- Pushes a 36 g model aircraft from behind its right wing. Seen from behind it turns anticlockwise and blows aft.
- Datum: the motor's rear face, on the shaft's axis. The shaft is 1 mm in diameter and stands out 5 mm. Round it a bush, 2.5 mm in diameter, stands out 0.5 mm.
- The motor gives 0.55 mN·m at 29,000 rpm and 1.5 mN·m when blocked.
- Wanted: at least 0.11 N standing, and still some thrust at 7.7 m/s.
- Room: the body's side is 26 mm from the axis, the ground 25.8 mm below it. The wing's trailing edge ends at least 1.2 mm ahead of the datum.
- It strikes grass, and the user changes it by hand.
- 200,000 a year, in a two-part tool.

Grass strikes call for a plastic that bends before it snaps, so the propeller is moulded in PP. The tool opens along the shaft.

A diameter of 42 mm leaves 5 mm to the body and 4.8 mm to the ground. The blades twist from 30° at the hub to 9.5° at the tip, a pitch of about 22 mm. At 483 turns a second that advances 10.6 m/s, so thrust remains at 7.7 m/s. The sections are cambered, with the convex side ahead, about 0.8 mm thick and 0.3 mm at the trailing edge.

At full speed each blade, some 0.08 g, pulls with about 9 N. The root's 2 mm² then bears 4 to 5 MPa, well within PP.

The hub starts 0.9 mm behind the motor, clear of the bush. Its bore has three flats that lie 0.09 mm under the shaft's diameter. They crush as it is pressed on. The standing thrust, estimated at 0.13 N, is to be tested.

The model, in build123d:

```python
"""Right propeller."""

import functools
import math
from bisect import bisect
from build123d import *

SIDES = (-1, 1)
MOTOR_SHAFT_OUT = 5
MOTOR_SHAFT = 1  # the stock size over 0.8, for the propeller's core pin
PROP_D = 42
BLADE = [(1, 2.2, 30), (4, 3.4, 30), (8, 5.6, 22), (13, 7.3, 15), (17.5, 7.5, 11), (20, 6.4, 10), (PROP_D / 2, 4, 9.5)]
AEROFOIL = [(0, 0.45), (0.15, 0.78), (0.4, 0.82), (0.7, 0.78), (1, 0.3)]  # share of the chord from the leading edge, and thickness
BLADE_CAMBER, BLADE_Z = 0.03, 3.2
HUB_D, HUB_L, HUB_GAP, HUB_BORE, HUB_GRIP = 3.6, 5.4, 0.9, 1.2, 0.09
LOW = (Align.CENTER, Align.CENTER, Align.MIN)


def tan(degrees):
    return math.tan(math.radians(degrees))


def at(rows, x):
    """The values of a table at x, on curves that pass through its rows and never overshoot them."""
    rates = [[(v - u) / (b[0] - a[0]) for u, v in zip(a[1:], b[1:])] for a, b in zip(rows, rows[1:])]
    slopes = [rates[0], *([2 * p * q / (p + q) if p * q > 0 else 0 for p, q in zip(a, b)] for a, b in zip(rates, rates[1:])), rates[-1]]
    k = min(max(bisect([r[0] for r in rows], x) - 1, 0), len(rows) - 2)
    h = rows[k + 1][0] - rows[k][0]
    t = (x - rows[k][0]) / h
    return [(1 + 2 * t) * (1 - t) ** 2 * a + t * (1 - t) ** 2 * h * p + t * t * (3 - 2 * t) * b + t * t * (t - 1) * h * q
            for a, b, p, q in zip(rows[k][1:], rows[k + 1][1:], slopes[k], slopes[k + 1])]


def steps(first, last, count):
    return [first + (last - first) * k / count for k in range(count + 1)]


def between(upper, lower):
    """The section between two curves that run the same way."""
    return Face(Wire([upper, Edge.make_line(upper @ 1, lower @ 1), lower, Edge.make_line(lower @ 0, upper @ 0)]))


def blade_section(radius):
    """A thin, cambered aerofoil with its convex side toward the nose."""
    wide, angle = at(BLADE, radius)
    faces = [[(radius, wide * (0.5 - t), BLADE_Z + wide * ((t - 0.5) * tan(angle) - 4 * BLADE_CAMBER * t * (1 - t)) + way * thick / 2 / math.cos(math.radians(angle)))
              for t, thick in AEROFOIL] for way in SIDES]
    return between(*(Edge.make_spline(points, parameters=[t for t, thick in AEROFOIL]) for points in faces))


@functools.cache
def make_right_propeller():
    """Turns right-handed about +z and blows toward +z, which is aft.
    The origin is on the hub's front face, 0.9 mm behind the motor's rear face."""
    with BuildPart() as blade:
        loft([blade_section(radius) for radius in (*steps(BLADE[0][0], PROP_D / 2 - 2, 9), PROP_D / 2 - 1, PROP_D / 2 - 0.4, PROP_D / 2)])
    with BuildPart() as propeller:
        Cylinder(HUB_D / 2, HUB_L, align=LOW)
        fillet(propeller.edges().sort_by(Axis.Z)[-1], 0.9)
        with PolarLocations(0, 2):
            add(blade.part)
        with BuildSketch():  # three crush ribs bite on the 1 mm shaft
            Circle(HUB_BORE / 2)
            RegularPolygon((MOTOR_SHAFT - HUB_GRIP) / 2, 3, major_radius=False, mode=Mode.INTERSECT)
        extrude(amount=MOTOR_SHAFT_OUT - HUB_GAP, mode=Mode.SUBTRACT)
        Cone(MOTOR_SHAFT / 2 + 0.3, MOTOR_SHAFT / 2 - 0.1, 0.4, align=LOW, mode=Mode.SUBTRACT)  # lead-in
    return propeller.part


result = make_right_propeller()
```
